An oven door's glass pane floats on springs. This part holds the pane's top or bottom edge and links it to two guide rods. Measure outward from the door's centre, and forward from the pane's rear face.

- The pane is 268 mm square and 12 thick. A 1 mm silicone strip wraps its top and bottom edges, lapping 6 mm over both faces. Between top and bottom parts, leave 2 mm for the glass cutter's tolerance.
- A flat retainer plate closes the rear, 1 mm behind the pane. Its ends fold forward, 272 mm apart inside, with 1 mm inside radii.
- Guide rods of 8 mm stand 156 mm out, 120 either side of centre.
- On each rod a spring, 9.6 mm inside and 12 outside, pushes this part rearward with 22 N, or 32 N when fully pressed.
- The door shell's inner face lies 16.8 mm forward. The pane needs 2 mm of forward travel.
- Hot, dry air; alcohol wiping.
- 1,000 a year.

The springs push well outside the glass, while the glass needs support on its front face. One Z-shaped strip joins the two: a lip in front of the pane, a web over its edge, and a flange out to the rods.

With the retainer behind, the channel is 14 mm wide inside, for 12 mm of glass and two layers of silicone. The web's inner face lies 136 mm out, which leaves the 2 mm for the cutter's tolerance. The lip still laps the upper edge of the glass by 5 mm.

I use 1 mm 304 stainless, laser cut and bent twice, because it slides on the rods without paint. Each fully pressed spring acts 19 mm beyond the web and 15 mm from the part's end, so its load spreads over only some 15 + 19 = 34 mm of the bend: 32 x 19 / (34 x 1² / 6) = 107 MPa, about half of the steel's yield strength of some 210 MPa. The thin lip also leaves 2.8 mm of forward travel.

The 9 mm holes give the rods 0.5 mm all round, yet stay smaller than the spring's bore, so its end coil has a seat. At 270 mm long, the part clears the retainer's end bends.

The model, in CadQuery:

```python
"""Glass carrier."""

import cadquery as cq
from cadquery.selectors import NearestToPointSelector

SIDES = (-1, 1)
PANE, PANE_T, PANE_PLAY, STRIP_T, STRIP_LAP = 268, 12, 2, 1, 6
CARRIER_T, CARRIER_EDGE = 1, 167
CARRIER_WEB, CARRIER_LENGTH = (PANE + PANE_PLAY) / 2 + STRIP_T, PANE + PANE_PLAY + 2 * CARRIER_T
ROD_HOLE = 9
ROD_X = 120
ROD_Z = 156


def make_glass_carrier():
    """The Z that lies before the pane; y = 0 is its face to the retainer."""
    front = -PANE_T - 2 * STRIP_T
    t = CARRIER_T
    inner = NearestToPointSelector((0, front, CARRIER_WEB)) + NearestToPointSelector((0, -t, CARRIER_WEB + t))
    outer = NearestToPointSelector((0, front - t, CARRIER_WEB + t)) + NearestToPointSelector((0, 0, CARRIER_WEB))
    carrier = (
        cq.Workplane("YZ")
        .polyline([
            (front, PANE / 2 - STRIP_LAP),
            (front, CARRIER_WEB),
            (0, CARRIER_WEB),
            (0, CARRIER_EDGE),
            (-t, CARRIER_EDGE),
            (-t, CARRIER_WEB + t),
            (front - t, CARRIER_WEB + t),
            (front - t, PANE / 2 - STRIP_LAP),
        ])
        .close()
        .extrude(CARRIER_LENGTH / 2 - t, both=True)
        .edges("|X").edges(inner).fillet(t)
        .edges("|X").edges(outer).fillet(2 * t)
    )
    holes = (
        cq.Workplane("XZ")
        .pushPoints([(s * ROD_X, ROD_Z) for s in SIDES])
        .circle(ROD_HOLE / 2)
        .extrude(t)
    )
    return carrier.cut(holes)


result = make_glass_carrier()
```
